A small camera drone needs a light cover that shields its flight board and carries its tilting camera hood, 50,000 times a year. Measured from the craft's centre at the tops of the board posts, with x to the nose, it is screwed to 2.8 mm posts at (0, ±18) and (−18, 0) with 1.4 mm screws whose heads are 3.7 mm across, and holds down the 4.9 mm rubber grommets round them; the hood pivots at x = 11, 4.7 mm up, on two shoulder screws (shoulder 2 mm across and 1.6 mm long, seated on hood faces at y = ±8.75), each with a rubber washer 1 mm thick under its head, both 3 mm across, the washer to be squeezed by a quarter, and ribs on the hood need a stop 2 mm behind the pivot. Propellers of 20 mm radius turn about x and y = ±26.5, the camera's wires arch to 11 mm above the posts near the centre, and a crash puts about 4 N on the pivots.

The cover has to be light and survive knocks, so it is an injection-moulded PP shell, 0.8 mm thick. Only the fin and the cheeks' front ends are solid; the ends are up to 2.5 mm thick, so they cool last and may sink. Its crown rises to 15.3 mm above the posts at the camera bay's rear edge, which clears the wires.

Three wells take the screws. Each has a 0.7 mm floor that seats on its post and presses the grommet, and a 4.2 mm bore that lets the screw head down. The side skirts follow the propellers at 21.2 and 21.5 mm radius, so they stay at least 1.2 mm outside the blade tips.

At the front, two cheeks stand 17.5 mm apart. Each is 0.85 mm thick at the pivot: with the 1.6 mm shoulder that leaves 0.75 mm for the washer, which is the quarter squeeze asked for. The 2.2 mm holes turn freely on the shoulders. A flat pad behind each pivot stops the hood's ribs. All vents open along the mould's pull, so only the pivot holes need side pins.

The model, in build123d:

```python
"""Canopy. The origin lies on the craft's centre line at the canopy's rim, 0.5 above the tops of the posts; POST_TOP, RIM_Z and PIVOT_Z are heights above the floor."""

import functools
import math
from build123d import *

UP = (Align.CENTER, Align.CENTER, Align.MIN)
ARM = 26.5  # half the distance between neighbouring rotors
SCREW_CLEAR = 1.6
BOARD_PITCH = 25.5  # whoop board mount, set as a diamond
POST_AT = BOARD_PITCH / math.sqrt(2)
POST_TOP = 21.8
RIM_Z, SHELL = 22.3, 0.8
CANOPY = [  # x, crown, then (y, z) of the spine's edge, the ridge, the flank, the wing's root, and z at the side screw and at the tip
    (-30.4, 0.9, (1.2, 0.3), (1.6, -0.6), (2.0, -2.0), (5.0, -5.0), -6.5, -7.0),
    (-29.0, 2.5, (2.3, 1.8), (2.9, 0.8), (3.4, -1.0), (6.0, -4.5), -6.0, -7.0),
    (-26.5, 4.2, (3.4, 3.4), (4.2, 2.0), (4.9, -0.2), (7.5, -3.5), -5.5, -6.5),
    (-22.0, 6.8, (4.2, 5.8), (5.2, 4.0), (6.0, 1.8), (8.5, -1.0), -3.5, -5.0),
    (-17.0, 9.5, (4.7, 8.5), (5.9, 6.6), (6.9, 4.2), (9.5, 1.8), -0.8, -3.0),
    (-12.0, 12.1, (5.1, 11.0), (6.4, 9.2), (7.9, 6.1), (10.8, 3.7), 1.5, -1.0),
    (-7.0, 14.2, (5.7, 12.8), (7.1, 11.0), (9.0, 7.4), (12.0, 4.8), 3.2, 0.1),
    (-2.0, 15.2, (7.0, 13.6), (8.4, 11.8), (10.0, 8.0), (12.9, 5.4), 4.3, 0.1),
    (3.0, 15.0, (8.2, 13.0), (9.5, 11.4), (10.8, 8.0), (13.4, 5.4), 4.0, -0.6),
    (8.0, 14.0, (8.4, 11.6), (9.8, 10.1), (10.9, 7.2), (13.4, 4.6), 2.4, -1.8),
    (14.6, 12.0, (8.4, 10.0), (9.8, 8.3), (10.9, 5.6), (13.4, 3.0), 0.2, -3.0)]
SPINE_RIB, SPINE_RIB_H, WING_END = 1.4, 0.3, 28.5
RIDGE_BEAD = [(-0.9, 0.6), (0.4, 0.1), (0.46, -1.4), (-0.9, -1.4)]  # y and z from the ridge: the raised line that runs from the tail to each cheek
SKIRT_REAR_R, SKIRT_FRONT_R, SKIRT_LEAN = 21.5, 21.2, 11  # the skirts follow the propellers' circles; radii at the rim
WING_TIP, WING_CORNER, WING_LEAN = (-5.6, 27.6), (6.4, 19.6), 20
CHEEK_Y, CHEEK_PAD_X, CHEEK_FRONT, CHEEK_SEAT, CHEEK_RECESS_D, CHEEK_DRAFT = 8.75, 9, 13.7, 9.6, 3.3, 1  # the cheeks' inner sizes hold at the pivot's height
CHEEK_EAR, CHEEK_EAR_T = [(11, 0), (13.5, 0), (12.9, 5.3), (11, 7.3)], 1.1  # the tip that goes round the pivot
BAY = [(-4.7, 0), (-6.6, 3.6), (-3.6, 5.9), (-0.8, 7.7), (2.7, 9), (16, 9), (16, 0)]
CHEVRON = [(-9.3, 0), (-11.6, 3.0), (-14.5, 2.7), (-13.0, 0)]
TAIL_VENT = [(-21.4, 3.3), (-23.6, 1.8), (-26.8, 1.6), (-24.6, 3.3)]
GILLS = [
    [(-9.0, 7.3), (-10.5, 7.1), (-11.6, 7.8), (-12.5, 8.2), (-11.4, 8.5), (-10.3, 7.9)],
    [(-4.0, 8.3), (-5.8, 7.8), (-7.4, 8.9), (-9.3, 10.0), (-7.7, 10.3), (-6.0, 9.3)],
    [(2.1, 10.4), (1.5, 9.8), (-0.3, 9.4), (-2.0, 10.4), (-4.3, 11.3), (-2.1, 11.8), (-0.2, 10.8)],
    [(7.3, 11.3), (6.2, 10.8), (3.9, 11.7), (1.0, 12.6), (3.9, 12.9), (6.0, 12.1)]]
FIN = [(-22.4, 6.2), (-25.6, 6.5), (-28.4, 5.9), (-30.1, 3.7), (-30.7, 0)]
FIN_W, WELL_D, WELL_DRAFT = 2.2, 4.2, 1.5
WELLS = [(0, POST_AT), (0, -POST_AT), (-POST_AT, 0)]
PIVOT_X = 11
PIVOT_Z = 26.5
JOURNAL_D = 2
JOURNAL_PLAY = 0.2


def mirrored(half):
    """A whole outline from its left half, which starts and ends on the centre line."""
    return half + [(x, -y) for x, y in half[-2:0:-1]]


def outline(points, radius=0.0, plane=Plane.XY):
    """A face through points, with rounded corners."""
    with BuildSketch(plane) as sketch:
        with BuildLine():
            Polyline(points, close=True)
        make_face()
        if radius:
            fillet(sketch.vertices(), radius)
    return sketch.sketch


def evened(rows, count):
    """Rows (x, sizes...) at even steps of x, on curves through the given rows that never overshoot them."""
    rates = [[(v - u) / (b[0] - a[0]) for u, v in zip(a, b)] for a, b in zip(rows, rows[1:])]
    slopes = [rates[0], *([2 * p * q / (p + q) if p * q > 0 else 0 for p, q in zip(a, b)] for a, b in zip(rates, rates[1:])), rates[-1]]
    out = []
    for i in range(count):
        x = rows[0][0] + (rows[-1][0] - rows[0][0]) * i / (count - 1)
        k = min(sum(row[0] <= x for row in rows[1:]), len(rows) - 2)
        h = rows[k + 1][0] - rows[k][0]
        t = (x - rows[k][0]) / h
        out.append([(1 + 2 * t) * (1 - t) ** 2 * a + t * (1 - t) ** 2 * h * p + t * t * (3 - 2 * t) * b + t * t * (t - 1) * h * q
                    for a, b, p, q in zip(rows[k], rows[k + 1], slopes[k], slopes[k + 1])])
    return out


def inset(sections, wall):
    """Half sections, each a list of points from the crown outward, moved in by a wall's thickness."""
    out = []
    for i, points in enumerate(sections):
        before, after = sections[max(i - 1, 0)], sections[min(i + 1, len(sections) - 1)]
        row = []
        for j, p in enumerate(points):
            a = (p - points[j - 1]).normalized() if j else Vector(0, 1, 0)
            b = (points[j + 1] - p).normalized() if 0 < j < len(points) - 1 else a
            along = (a + b).normalized()
            inward = Vector(0, along.Z, -along.Y)
            slope = (after[j] - before[j]).dot(inward) / (after[j].X - before[j].X)
            row.append(p + inward * wall * math.hypot(1, slope) / along.dot(a))
        out.append(row)
    return out


def shell_body(sections, creases, floor):
    """A symmetric solid lofted along x through half sections, with creases at the points named and a flat floor."""
    wires = []
    for half in sections:
        other = [Vector(p.X, -p.Y, p.Z) for p in half]
        runs = [side[a:b + 1] for side in (half, other) for a, b in zip(creases, [*creases[1:], len(half) - 1])]
        feet = [Vector(p.X, p.Y, floor) for p in (half[-1], other[-1])]
        crown = other[creases[0]:0:-1] + half[:creases[0] + 1]
        edges = [Edge.make_spline(run) for run in (crown, *runs)]
        edges += [Edge.make_line(a, b) for a, b in ((half[-1], feet[0]), feet, (feet[1], other[-1]))]
        wires.append(Wire(edges))
    return Solid.make_loft(wires)


@functools.cache
def canopy_body(wall):
    """The canopy's outer body (wall 0), or the room that lies a wall inside it and runs out past the rim and the cheeks."""
    rows = evened([(x, crown, *edge, *ridge, *flank, *root, mid, tip) for x, crown, edge, ridge, flank, root, mid, tip in CANOPY], 19)
    sections = []
    for x, crown, ey, ez, ry, rz, fy, fz, wy, wz, mid, tip in rows:
        rib = min(SPINE_RIB, ey / 3)
        sections.append([Vector(x, y, z) for y, z in ((0, crown), (rib, crown - min(SPINE_RIB_H, (crown - ez) / 4)), (ey, ez), (ry, rz), (fy, fz), (wy, wz), (POST_AT, mid), (WING_END, tip))])
    lean, drop = math.tan(math.radians(SKIRT_LEAN)), 1 if wall else 0
    sweep = Vector(WING_TIP[1] - WING_CORNER[1], WING_CORNER[0] - WING_TIP[0], 0).normalized()
    sweep = Vector(sweep.X, sweep.Y, math.tan(math.radians(WING_LEAN))).normalized()
    with BuildPart() as body:
        add(shell_body(inset(sections, wall), [1, 2, 3], -10))
        if not wall:
            for side in (1, -1):
                add(Solid.make_loft([Wire.make_polygon([(ridge.X, side * (ridge.Y + y), ridge.Z + z) for y, z in RIDGE_BEAD]) for _, _, _, ridge, *_ in sections[1:-1]]))
        split(bisect_by=Plane.XY.offset(-drop), keep=Keep.TOP)
        for side in (1, -1):
            for x, r in ((-ARM, SKIRT_REAR_R + wall), (ARM, SKIRT_FRONT_R + wall)):
                with Locations((x, side * ARM, -2)):
                    Cone(r - 2 * lean, r + 18 * lean, 20, align=UP, rotation=(0, 0, side * 90), mode=Mode.SUBTRACT)
            normal = Vector(sweep.X, side * sweep.Y, sweep.Z)
            split(bisect_by=Plane(Vector(WING_TIP[0], side * WING_TIP[1], 0) - normal * wall, z_dir=normal), keep=Keep.BOTTOM)
        if wall:
            split(bisect_by=Plane.YZ.offset(CANOPY[0][0] + wall), keep=Keep.TOP)
    return body.part


def cheek_face(at, way):
    """A drafted inner face of a cheek, through a point at the pivot's height."""
    return Plane((*at, PIVOT_Z - RIM_Z), z_dir=(*way, math.tan(math.radians(CHEEK_DRAFT))))


def canopy_openings():
    """The camera bay, the vents and the gills, all along the pull."""
    with BuildPart() as openings:
        extrude(outline(mirrored(BAY), plane=Plane.XY.offset(-2)), 20, dir=(0, 0, 1))
        for side in (1, -1):
            split(bisect_by=cheek_face((0, side * CHEEK_Y), (0, side)), keep=Keep.BOTTOM)
        extrude(outline(mirrored(CHEVRON), 0.2), 18, dir=(0, 0, 1))
        for side in (1, -1):
            extrude(outline([(x, side * y) for x, y in TAIL_VENT]), 18, dir=(0, 0, 1))
            for points in GILLS:
                extrude(Face(Wire(Edge.make_spline([Vector(x, side * y) for x, y in points], periodic=True))), 18, dir=(0, 0, 1))
    return openings.part


def well(wall):
    """A screw well's outside (wall 0), or what lies a wall inside it."""
    r, low = WELL_D / 2 + SHELL - 0.1 - wall, POST_TOP - RIM_Z + wall
    return Solid.make_cone(r, r + 16 * math.tan(math.radians(WELL_DRAFT)), 16, Plane.XY.offset(low))


def pivot_cutter(side, reach=12):
    """The bearing hole and the recess for the hood screw in one cheek."""
    at = Plane((PIVOT_X, side * (CHEEK_Y - 0.5), PIVOT_Z - RIM_Z), z_dir=(0, side, 0))
    return Solid.make_cylinder((JOURNAL_D + JOURNAL_PLAY) / 2, 2, at).fuse(Solid.make_cone(CHEEK_RECESS_D / 2, CHEEK_RECESS_D / 2 + 0.02 * reach, reach, at.offset(CHEEK_SEAT - CHEEK_Y + 0.5)))


@functools.cache
def make_canopy():
    outer, room, openings = canopy_body(0), canopy_body(SHELL), canopy_openings()
    with BuildPart() as hollow:
        add(room)
        with Locations(WELLS):
            add(well(0), mode=Mode.SUBTRACT)
        split(bisect_by=cheek_face((CHEEK_PAD_X, 0), (1, 0)), keep=Keep.BOTTOM)
    with BuildPart() as fin:
        with BuildSketch(Plane.XZ):
            with BuildLine():
                Spline(FIN)
                Polyline(FIN[-1], (FIN[0][0], 0), FIN[0])
            make_face()
        extrude(amount=FIN_W / 2, both=True)
        extrude(outline([(-FIN_W / 2, 0), (FIN_W / 2, 0), (FIN_W / 2 - 0.15, 4), (0.35, 7), (-0.35, 7), (-FIN_W / 2 + 0.15, 4)], plane=Plane.YZ), 40, both=True, mode=Mode.INTERSECT)
    with BuildPart() as canopy:
        add(outer)
        add(fin.part)
        with Locations(WELLS):
            add(well(0) & Solid.make_box(10, 10, 2, Plane((-5, -5, -1))))
        add(hollow.part, mode=Mode.SUBTRACT)
        with Locations(WELLS):
            add(well(SHELL - 0.1), mode=Mode.SUBTRACT)
            Cylinder(SCREW_CLEAR / 2, 4, mode=Mode.SUBTRACT)
        lean = math.tan(math.radians(SKIRT_LEAN + 6))
        split(bisect_by=Plane((CHEEK_FRONT, 0, 0), z_dir=(1, 0, lean)), keep=Keep.BOTTOM)
        extrude(outline(CHEEK_EAR, plane=Plane.XZ), CHEEK_Y + CHEEK_EAR_T, both=True)
        add([openings, pivot_cutter(1), pivot_cutter(-1)], mode=Mode.SUBTRACT)
    return canopy.part


result = make_canopy()
```
